- Joins an air cylinder's rod to three gripper fingers and moves them all together.
- Datum: the rod's end face, up being away from the cylinder. The rod is 8 mm across, with two flats 6 mm apart over its last 2.8 mm, and an M4 thread 8 deep.
- Finger pivots: three at 120°, R 21, 1.5 mm above the datum. Each finger's two hinge sleeves seat 15.6 mm apart, on M3 × 10 screws that reach in 6.6 mm.
- It carries a rubber stop ring, 14 mm outside, 9 inside, 1.5 thick, which lands on a fixed boss 10 mm below the datum and may give 0.5 mm.
- At that point a fixed collar, 24 mm outside and 18 inside, has its top 2.5 mm below the datum, and the finger roots dip to 5.7 above it at R 16.
- Pull 185 N, push 220 N, up to 500 mm/s.
- 500 a year; moving mass should be low.

I start from the rod. A socket with flats 6.4 mm apart stops the spider turning on the rod, and an M4 × 8 button screw holds it through a 2.5 mm web, leaving 5.5 mm of thread in the rod. The head sinks into a 3 mm counterbore, clear of the fingers.

The hub is 16 mm across, so it enters the 18 mm collar with 1 mm to spare. Its end has a recess 14 mm wide and 1 deep: the ring is bonded there and stands 0.5 proud, touching the boss just before metal could.

The arms are 8 mm thick, and their top stays 0.2 mm under the dipping finger roots. Inside R 15 the underside is cut back 0.8 mm, or it would touch the collar as the ring lands. Strength is no issue: 73 N at 13 mm from the hub gives 950 / 135 mm³ = 7 MPa. That allows aluminium 6061-T6, milled from both sides.

Barrels of 10 mm, 15.6 long and tapped from each end, seat the sleeves directly.

The part in CadQuery (millimetres):

```python
"""Spider. Origin at the height of the finger pivots, 1.5 above the rod's end face; first arm along +x."""

import cadquery as cq

M2, M3, M4, M5 = 2, 3, 4, 5
TAP_DRILL = {M3: 2.5, M4: 3.3, M5: 4.2}
CLEARANCE_HOLE = {M2: 2.4, M3: 3.2, M4: 4.5, M5: 5.5}
LEAD_IN = 0.3  # chamfer at the mouth of the rod's socket
FINGERS = 3
C_RADIUS = 21
BARREL_D = 10
FLANGE_T = 1
SIDE_PLAY = 0.2  # between the barrel and the flange of a finger's hinge bush
BARREL_THREAD_DEPTH = 7.5
SPIDER_T, HUB_D, HUB_LENGTH = 8, 16, 7
SPIDER_CORNER, SPIDER_BLEND = 1.7, 2  # inside corners as the cutters leave them
SPIDER_COUNTERBORE, SPIDER_COUNTERBORE_DEPTH = 8.5, 3
SOCKET_D, SOCKET_FLATS, SOCKET_DEPTH, SOCKET_CORNER = 8.2, 6.4, 9.5, 1.2  # takes the flats of the cylinder's rod, clear of their edges
MOUTH_D, MOUTH_DEPTH = 8.4, 7  # the socket's round mouth
BUMPER_D = 14
BUMPER_RECESS = 1
UNDERSIDE_RELIEF_D, UNDERSIDE_RELIEF = 30, 0.8  # keeps the arms off the collar while the bumper gives
ROOT_WIDTH = 18
SPIDER_ARM_WIDTH = ROOT_WIDTH - 2 * (FLANGE_T + SIDE_PLAY)
HUB_END = -SPIDER_T / 2 - HUB_LENGTH


def per_finger(body):
    """Copies of a body along +x, one for each finger."""
    return [body.rotate((0, 0, 0), (0, 0, 1), i * 360 / FINGERS) for i in range(FINGERS)]


def barrel_arm(radius, thickness, width, blend):
    """The end of an arm along +x: a flat that blends into a round barrel at radius."""
    flat = cq.Workplane("XY", origin=(radius - BARREL_D / 2, 0, 0)).box(BARREL_D, width, thickness)
    return (
        cq.Workplane("XZ", origin=(radius, 0, 0))
        .circle(BARREL_D / 2)
        .extrude(width / 2, both=True)
        .union(flat)
        .edges("|Y")
        .edges(cq.selectors.BoxSelector((radius - BARREL_D / 2, -width, -thickness), (radius, width, thickness)))
        .fillet(blend)
    )


def rod_socket():
    """A round with two flats, for the end of the rod."""
    flats = cq.Workplane("XY").box(2 * SOCKET_D, SOCKET_FLATS, SOCKET_DEPTH, centered=(True, True, False))
    return (
        cq.Workplane("XY")
        .circle(SOCKET_D / 2)
        .extrude(SOCKET_DEPTH)
        .intersect(flats)
        .edges("|Z")
        .filter(lambda e: abs(e.Center().y) > 1)
        .fillet(SOCKET_CORNER)
    )


spider = cq.Workplane("XY")
for bar in per_finger(cq.Workplane("XY").box(C_RADIUS, SPIDER_ARM_WIDTH, SPIDER_T, centered=(False, True, True))):
    spider = spider.union(bar)
spider = spider.edges("|Z").filter(lambda e: e.Center().Length < SPIDER_ARM_WIDTH).fillet(SPIDER_CORNER)

for arm in per_finger(barrel_arm(C_RADIUS, SPIDER_T, SPIDER_ARM_WIDTH, SPIDER_BLEND)):
    spider = spider.union(arm)

relief = (
    cq.Workplane("XY", origin=(0, 0, UNDERSIDE_RELIEF - SPIDER_T / 2))
    .circle(UNDERSIDE_RELIEF_D / 2)
    .extrude(-SPIDER_T)
)
hub = cq.Workplane("XY").circle(HUB_D / 2).extrude(HUB_END)
spider = spider.cut(relief).union(hub)

tap_hole = (
    cq.Workplane("XZ", origin=(C_RADIUS, 0, 0))
    .circle(TAP_DRILL[M3] / 2)
    .extrude(SPIDER_ARM_WIDTH / 2, both=True)
)
for end, depth in ((SPIDER_ARM_WIDTH / 2, BARREL_THREAD_DEPTH), (-SPIDER_ARM_WIDTH / 2, -BARREL_THREAD_DEPTH)):
    thread = cq.Workplane("XZ", origin=(C_RADIUS, end, 0)).circle(M3 / 2).extrude(depth)
    tap_hole = tap_hole.union(thread)
for hole in per_finger(tap_hole):
    spider = spider.cut(hole)

spider = (
    spider.copyWorkplane(cq.Workplane("XY", origin=(0, 0, SPIDER_T / 2)))
    .cboreHole(CLEARANCE_HOLE[M4], SPIDER_COUNTERBORE, SPIDER_COUNTERBORE_DEPTH)
    .cut(rod_socket().translate((0, 0, HUB_END)))
)

mouth = (
    cq.Workplane("XZ", origin=(0, 0, HUB_END))
    .polyline(
        [
            (0, 0),
            (BUMPER_D / 2, 0),
            (BUMPER_D / 2, BUMPER_RECESS),
            (MOUTH_D / 2 + LEAD_IN, BUMPER_RECESS),
            (MOUTH_D / 2, BUMPER_RECESS + LEAD_IN),
            (MOUTH_D / 2, MOUTH_DEPTH),
            (0, MOUTH_DEPTH),
        ]
    )
    .close()
    .revolve(360, (0, 0, 0), (0, 1, 0))
)
spider = spider.cut(mouth)

result = spider
```
